Between a mower's fixed floor and its rising cutter, this part keeps grass and hose water out of the electronics. Both neighbours end in round collars, 82 mm across and 9 mm high, with 0.7 mm root radii and one common axis: the lower stands on the floor at z 101, the upper hangs from a flange that moves between z 130 and z 178. Plastic ties 4.6 mm wide are available for clamping. Fixed and moving pillars come within 54.8 mm of the axis, the cutter's motor housing fills the middle, and 20,000 are used each year.

The gap between the flanges changes from 29 to 77 mm, so the rubber should fold and not stretch. EPDM stands weather and water, and is pressed round a core from which the soft part is stripped.

Three folds have six flanks of about 12 mm, 73 mm in all. With the flange at its highest they span only 58 mm, so they never pull tight. At the lowest they have 10 mm to fold into, and their six walls of 0.8 mm take about 5 mm.

The crests are 106 mm across as moulded and about 2 mm more when folded flat, which still leaves about 1 mm to the nearest pillar. The folds stand outward, so the middle stays free for the motor housing.

Each end is a plain cuff, 8.8 mm long, with room for a tie. Its bore is 0.2 mm under the collar's size, and it stops 0.7 mm short of the flange to clear the root radius.

The model, in OpenSCAD:

```openscad
// Bellows.

$fn = 240;

WALL = 3;
ROOT = 0.7;
DECK_Z = 98;
FLOOR_Z = DECK_Z + WALL;
CUT_HEIGHT = 50;
CARRIER_Z = 100;
COLLAR_D = 82;

// A solid of revolution about Z through (radius, height) points.
module turned(profile) {
    rotate_extrude()
        polygon(profile);
}

r = COLLAR_D / 2 - 0.1;
crest = 53;
z0 = FLOOR_Z + ROOT;
z1 = CUT_HEIGHT + CARRIER_Z - ROOT;
cuffs = [9.5 - ROOT, 9.5 - ROOT];
folds = 3;
wall = 0.8;

start = z0 + cuffs[0];
step = (z1 - z0 - cuffs[0] - cuffs[1]) / folds;
slope = (step - wall) / 2 / (crest - wall - r);
land = wall * (norm([1, slope]) - slope);
feet = [for (k = [0 : folds - 1]) start + k * step];

inner = [for (foot = feet) each [
    [r, foot + land],
    [crest - wall, foot + step / 2],
    [r, foot + step - land]
]];
outer = [for (foot = feet) each [
    [r + wall, foot],
    [crest, foot + step / 2 - land],
    [crest, foot + step / 2 + land]
]];

turned([
    [r, z0],
    each inner,
    [r, z1],
    [r + wall, z1],
    [r + wall, z1 - cuffs[1]],
    each [for (i = [len(outer) - 1 : -1 : 0]) outer[i]],
    [r + wall, z0]
]);
```
